Three AA cells lie side by side in a toy's battery bay, in series. This part joins the plus of one cell to the minus of the next. 200,000 are needed a year.

- The cells' axes are 15 mm apart and 7.4 mm above the bay's floor.
- The part stands against the bay's end wall in a groove 0.9 mm deep and 27.6 mm wide. Lips cover 2 mm of the groove at each side. It slides in from the open top, where the door leaves 15 mm above the floor.
- Below each axis a slot of 3.6 × 1.1 mm goes through the floor, which is 1.8 mm thick. There is free space behind it.
- At the minus, a coil spring with a 4 mm bore is soldered on and must be centred. It presses with 6 N.
- Current is 0.8 A, at times 1.2 A.
- It must not lift out when cells are changed, nor rust in a damp cupboard.

I stamp it from 0.4 mm DC01 steel and nickel plate it: the plating resists rust and takes solder. Steel conducts well enough, since 15 mm of a strip 13.4 × 0.4 mm has about 0.4 mΩ, which loses half a millivolt at 1.2 A.

The plate is 27.2 mm wide, so it slides in the groove with 0.4 mm to spare, and its corners are rounded by 0.8 mm. At each cell a hollow pip rises 1 mm. It is 3.8 mm wide at its foot and 1.8 mm at its top, so the same shape centres the spring's 4 mm bore at one cell and touches the plus of the other.

Two 3 mm tags pass through the floor's slots and are folded over behind it once the plate is in. They stop it from lifting out. Each tag has a 1.5 mm hole.

The part in OpenSCAD (millimetres):

```openscad
// Cell bridge. x points up from the bay's floor, with 0 at the cells' axes;
// y runs from cell to cell, with 0 midway; z points from the end wall toward the cells.

$fn = 96;
eps = 0.01;

WALL = 1.8;
BAY_FLOOR = 17;
CELL_X = 24.4;
CELL_Z = [109.5, 124.5, 139.5];
CONTACT_T = 0.4;
CONTACT_R = 0.4;
CONTACT_W = 12.2;
CONTACT_TOP = 30.4;
CORNER_R = 0.8;
PIP_D = 1.8;
PIP_H = 1;
TAG_W = 3;
TAG_L = 4;
TAG_HOLE_D = 1.5;

// from the cells' axes
CONTACT_FOOT = BAY_FLOOR - CELL_X;
TAG_FOLD = BAY_FLOOR - WALL - 0.05 - CELL_X;

BRIDGE_CELLS = [(CELL_Z[0] - CELL_Z[1]) / 2, (CELL_Z[1] - CELL_Z[0]) / 2];

t = CONTACT_T;
radius = CONTACT_R;

function arc(center, r, from, to, steps = 24) =
    [for (i = [0:steps])
        let (a = from + (to - from) * i / steps)
        center + r * [cos(a), sin(a)]];

module contact_outline(cells) {
    low = cells[0] - CONTACT_W / 2;
    high = cells[len(cells) - 1] + CONTACT_W / 2;
    top = CONTACT_TOP - CELL_X;
    offset(r = CORNER_R) offset(delta = -CORNER_R)
        translate([CONTACT_FOOT, low])
            square([top - CONTACT_FOOT, high - low]);
}

// A cone on height z, carried on a little below it.
module pip(y, z) {
    translate([0, y, z - eps])
        cylinder(h = PIP_H + eps, r1 = PIP_D / 2 + PIP_H + eps, r2 = PIP_D / 2);
}

// A tag that runs out of the plate and folds up toward the cells.
module tag(y) {
    root = CONTACT_FOOT + 1; // inside the plate
    bend = [TAG_FOLD + radius, t + radius];
    translate([0, y, 0])
        rotate([90, 0, 0])
            linear_extrude(TAG_W, center = true)
                polygon(concat(
                    [[root, 0], [root, t]],
                    arc(bend, radius, 270, 180),
                    [[TAG_FOLD, t + TAG_L], [TAG_FOLD - t, t + TAG_L]],
                    arc(bend, radius + t, 180, 270)
                ));
}

module tag_hole(y) {
    translate([TAG_FOLD - 1, y, t + TAG_L - TAG_W / 2])
        rotate([0, 90, 0])
            cylinder(h = 2, d = TAG_HOLE_D);
}

module plate(cells) {
    difference() {
        union() {
            linear_extrude(t) contact_outline(cells);
            for (y = cells) {
                pip(y, t);
                tag(y);
            }
        }
        for (y = cells) {
            pip(y, 0);
            tag_hole(y);
        }
    }
}

plate(BRIDGE_CELLS);
```
